A model truck crane stands on small round feet, 13 mm across, each pressed down with up to 113 N. On grass or gravel they sink, so the driver puts a loose pad under a foot to cut the ground pressure to a third or less. Two pads travel with each crane, on a flat sheet-metal face 41 mm long and 30 mm high. The face has two captive M1.6 nuts, both 30 mm from one end, at 7 and 22 mm above its lower edge. The pads live outdoors in the wet, and we need 600 a year.

The pad has to spread 113 N and still hang beside its twin. The nuts are 15 mm apart, so I make it 12 mm wide, which leaves 3 mm between the two. A 13 mm foot then overhangs by 0.5 mm a side, which does no harm. At 36 mm long it has about 426 mm² on the ground against the foot's 133 mm², so the pressure falls from 0.85 to 0.27 MPa.

With the foot in the middle, 11.5 mm sticks out at each end. In 2.5 mm plate that bends at about 17 MPa, so plain mild steel is ample. It is laser-cut with 2 mm corners and painted against rust.

The single 1.8 mm hole sits 7 mm from one end. The pad therefore lies within the face when stored, and the foot stands clear of the hole in use.

CAD program (build123d, mm):

```python
"""Ground pad. Goes under a foot on soft ground; carried on the sheet-metal face.

The origin is the hole's centre, on the side that lies against the face: x along the face,
away from the end that is 30 mm from the nuts, y out of the face, z up.
"""

import math
from build123d import *

Y = Vector(0, 1, 0)
CUT = Mode.SUBTRACT
CLEAR = {1.6: 1.8, 2: 2.2, 2.5: 2.7, 3: 3.2}  # ISO 273 fine, medium for M1.6
POINT = 0.18  # height of a 140 degree drill point, in diameters
PAD_T = 2.5


def side(y):
    """The plane across y; sketches on it are in (x, z)."""
    return Plane.XZ.offset(-y)


def closed(runs, plane):
    """The face inside a chain of corners (one point), chamfers (two) and arcs (three)."""
    runs = [[plane.from_local_coords(Vector(p)) for p in run] for run in runs]
    edges = []
    for run, following in zip(runs, runs[1:] + runs[:1]):
        if len(run) > 1:
            edges.append(Edge.make_line(*run) if len(run) == 2 else Edge.make_three_point_arc(*run))
        if (run[-1] - following[0]).length > 1e-6:
            edges.append(Edge.make_line(run[-1], following[0]))
    return Face(Wire(edges))


def outline(points, plane=Plane.XY):
    """A polygon. A third number rounds that corner, or chamfers it if it is negative."""
    runs = []
    for k, point in enumerate(points):
        corner, size = Vector(*point[:2]), point[2] if len(point) > 2 else 0
        a, b = ((Vector(*points[j % len(points)][:2]) - corner).normalized() for j in (k - 1, k + 1))
        half = math.acos(a.dot(b)) / 2 if size else 0
        if size > 0:
            leg, crown = size / math.tan(half), size / math.sin(half) - size
            runs.append([corner + a * leg, corner + (a + b).normalized() * crown, corner + b * leg])
        else:
            runs.append([corner - a * size, corner - b * size] if size else [corner])
    return closed(runs, plane)


def rect(x0, x1, y0, y1, plane=Plane.XY, r=0):
    return outline([(x0, y0, r), (x1, y0, r), (x1, y1, r), (x0, y1, r)], plane)


HOLES = []  # the hole table: each hole enters itself as it is cut


def hole(kind, at, along, d, depth, wall, **more):
    """Cuts a round hole from its mouth; wall lists (diameter, depth) from there on."""
    mouth = Plane(origin=at, z_dir=along)
    points = [(0, 0), *((size / 2, deep) for size, deep in wall)] + ([(0, wall[-1][1])] if wall[-1][0] else [])
    revolve(outline(points, Plane(origin=at, x_dir=mouth.x_dir, z_dir=-mouth.y_dir)), Axis(at, along), mode=CUT)
    HOLES.append({"kind": kind, "at": Vector(at), "along": mouth.z_dir, "d": d, "depth": depth, "wall": wall, **more})


def drill(at, along, d, depth, blind=False):
    hole("drill", at, along, d, depth, [(d, 0), (d, depth)] + ([(0, depth + POINT * d)] if blind else []), blind=blind)


with BuildPart() as pad:
    extrude(rect(-29, 7, -6, 6, side(0), 2), PAD_T, dir=Y)
    drill((0, 0, 0), Y, CLEAR[1.6], PAD_T)

result = pad.part
```
